If the controller fails, something has to catch a robot's lower arm at the end of its shoulder travel. Please design that piece; we need 3,000 a year.

It sits on a flat boss of the aluminium arm casting, 112 mm from the shoulder axis and parallel to it. The casting is solid for 50 mm behind the boss face. Two fixed lugs on the turret meet it, one at each end of travel. They begin 14 mm off the boss face. At 28 mm off that face lies the rim of the turret's drum, 98 mm in radius about the shoulder axis, which the piece must clear.

A bought rubber sleeve, 24 mm bore, 31 mm outside and 24 mm long, goes round it to soften the blow. The drive can push with 1,500 Nm and swing the arm at 240° a second, with a 12 kg load up to 1.58 m from the shoulder axis. A bent piece should be replaceable on site.

The push is 1,500 / 0.112 = 13.4 kN. It lands on average 19 mm off the boss, midway between the start of the lugs and the end of the sleeve, and so bends the root with 255 Nm.

I turn a 24 mm pin from C45 to fill the sleeve. With a 9 mm hole through it for an M8 screw, its section modulus is 1,330 mm³ and the stress 191 MPa, or 257 MPa if the rubber gives way and the pin's head takes the whole push. C45 takes both.

Those are steady pushes, and the blow is harder. At 240° a second the 12 kg load moves at 6.6 m/s and carries 263 J, and the arm adds its own. The rubber yields 2 mm before the pin's head meets the lug, which at 13.4 kN takes up 27 J at most. So a catch at full speed bends the pin, and these sums don't show that the bent pin and its bore still hold the arm. That must be tried on an arm at full speed and load before anyone relies on the stop.

The aluminium is weaker than the pin, so the pin goes 32 mm deep into a close bore and spreads the load there. The screw only keeps it from coming out, and one hexagon key frees a pin that is still straight. A pin that bends far at its root bends the screw inside it too, so the trial must also show that both can be got out on site.

A head 27 mm wide and 3 mm thick holds the sleeve on. The pin stands 27 mm proud, 1 mm clear of the drum, and the screw's head passes outside the rim. It is blackened against rust.

The part in build123d (millimetres):

```python
"""J2 stop."""

import math
from collections import namedtuple
from build123d import *

Thread = namedtuple("Thread", "pitch drill clear head key")
METRIC = {3: Thread(0.5, 2.5, 3.4, 5.5, 2.5), 4: Thread(0.7, 3.3, 4.5, 7, 3), 5: Thread(0.8, 4.2, 5.5, 8.5, 4),
          6: Thread(1, 5, 6.6, 10, 5), 8: Thread(1.25, 6.8, 9, 13, 6), 10: Thread(1.5, 8.5, 11, 16, 8),
          12: Thread(1.75, 10.2, 14, 18, 10), 16: Thread(2, 14, 18, 24, 14)}
LEAD_IN = 0.5
STOP_RADIUS = 112
STOP_LENGTH = 27
STOP_PIN, STOP_SPIGOT, STOP_HEAD = 24, 32, 3  # the steel pin inside the buffer
ARM_STOP_FACE = 142
X = Vector(1, 0, 0)
Z = Vector(0, 0, 1)
Holes = namedtuple("Holes", "plane points d depth sink", defaults=(None,))  # sink: counterbore diameter and depth
Tapped = namedtuple("Tapped", "plane points d depth fine", defaults=(None,))  # fine: pitch, if not coarse
Reamed = namedtuple("Reamed", "plane points d depth")
Bore = namedtuple("Bore", "plane d depth mouth at", defaults=(0, (0, 0)))  # mouth: depth of its lead-in
Pocket = namedtuple("Pocket", "plane sketch depth")


def facing(origin, way):
    """The plane that looks along way; on upright faces its y points up."""
    return Plane(origin, x_dir=X if abs(way.Z) > 0.99 else Z.cross(way), z_dir=way)


def outline(points, plane=Plane.XY):
    """A polygon; a third number rounds that corner."""
    area = sum(a[0] * b[1] - a[1] * b[0] for a, b in zip(points, [*points[1:], points[0]]))
    with BuildSketch() as sketch:
        Polygon(*[point[:2] for point in points][::1 if area > 0 else -1], align=None)
        for x, y, radius in (point for point in points if len(point) > 2):
            fillet(sketch.vertices().sort_by_distance((x, y, 0))[0], radius)
    return plane * sketch.face()


def chamfered(points):
    """A half section (radius, z); a third number chamfers that corner."""
    out = []
    for before, here, after in zip([points[-1], *points], points, [*points[1:], points[0]]):
        if len(here) == 2:
            out.append(here)
            continue
        for other in (before, after):
            share = here[2] / math.dist(here[:2], other[:2])
            out.append((here[0] + (other[0] - here[0]) * share, here[1] + (other[1] - here[1]) * share))
    return out


def turn(points, plane=Plane.XY, mode=Mode.ADD):
    """Revolves a half section about the plane's normal."""
    revolve(plane * outline(chamfered(points), Plane.XZ), Axis(plane.origin, plane.z_dir), mode=mode)


def pitch_of(tapped):
    return tapped.fine or METRIC[tapped.d].pitch


def tap_drill(tapped):
    """Diameter and full depth of the hole under a thread."""
    return tapped.d - tapped.fine if tapped.fine else METRIC[tapped.d].drill, tapped.depth + 2 * pitch_of(tapped)


def ream_drill(reamed):
    """Diameter and full depth of the hole that is reamed."""
    return reamed.d - 0.2, reamed.depth + 0.7


def hole_section(feature):
    r, depth = feature.d / 2, feature.depth
    if isinstance(feature, (Tapped, Reamed)):
        drill, deep = tap_drill(feature) if isinstance(feature, Tapped) else ream_drill(feature)
        side = [(r, 0), (r, -depth), (drill / 2, -depth), (drill / 2, -deep)]
    elif isinstance(feature, Bore) and feature.mouth is not None:
        side = [(r + LEAD_IN, -feature.mouth), (r, -feature.mouth - LEAD_IN), (r, -depth)]
    elif isinstance(feature, Holes) and feature.sink:
        side = [(feature.sink[0] / 2, 0), (feature.sink[0] / 2, -feature.sink[1]), (r, -feature.sink[1]), (r, -depth)]
    else:
        side = [(r, 0), (r, -depth)]
    return [(0, side[0][1]), *side, (0, side[-1][1])]


def machine(*features):
    """Cuts pockets, bores and hole patterns into the piece that is being built."""
    for feature in features:
        if isinstance(feature, Pocket):
            extrude(feature.plane * feature.sketch, feature.depth, dir=-feature.plane.z_dir, mode=Mode.SUBTRACT)
            continue
        hole = Solid.revolve(outline(hole_section(feature), Plane.XZ), 360, Axis.Z)
        with Locations(feature.plane), Locations(*([feature.at] if isinstance(feature, Bore) else feature.points)):
            add(hole, mode=Mode.SUBTRACT)


STOP_BORE = Bore(facing((STOP_RADIUS, 0, ARM_STOP_FACE), -Z), STOP_PIN, STOP_SPIGOT)
STOP_TAP = Tapped(STOP_BORE.plane.offset(-STOP_SPIGOT), [(0, 0)], 8, 13)
Turned = namedtuple("Turned", "section features")
STOP = Turned([(METRIC[STOP_TAP.d].clear / 2, -STOP_SPIGOT), (STOP_PIN / 2 - 0.01, -STOP_SPIGOT, 1), (STOP_PIN / 2 - 0.01, STOP_LENGTH - STOP_HEAD), (STOP_PIN / 2 + 1.5, STOP_LENGTH - STOP_HEAD),
               (STOP_PIN / 2 + 1.5, STOP_LENGTH, 1), (METRIC[STOP_TAP.d].clear / 2, STOP_LENGTH)], [])
piece = STOP

with BuildPart() as part:
    turn(piece.section)
    machine(*piece.features)

result = part.part
```
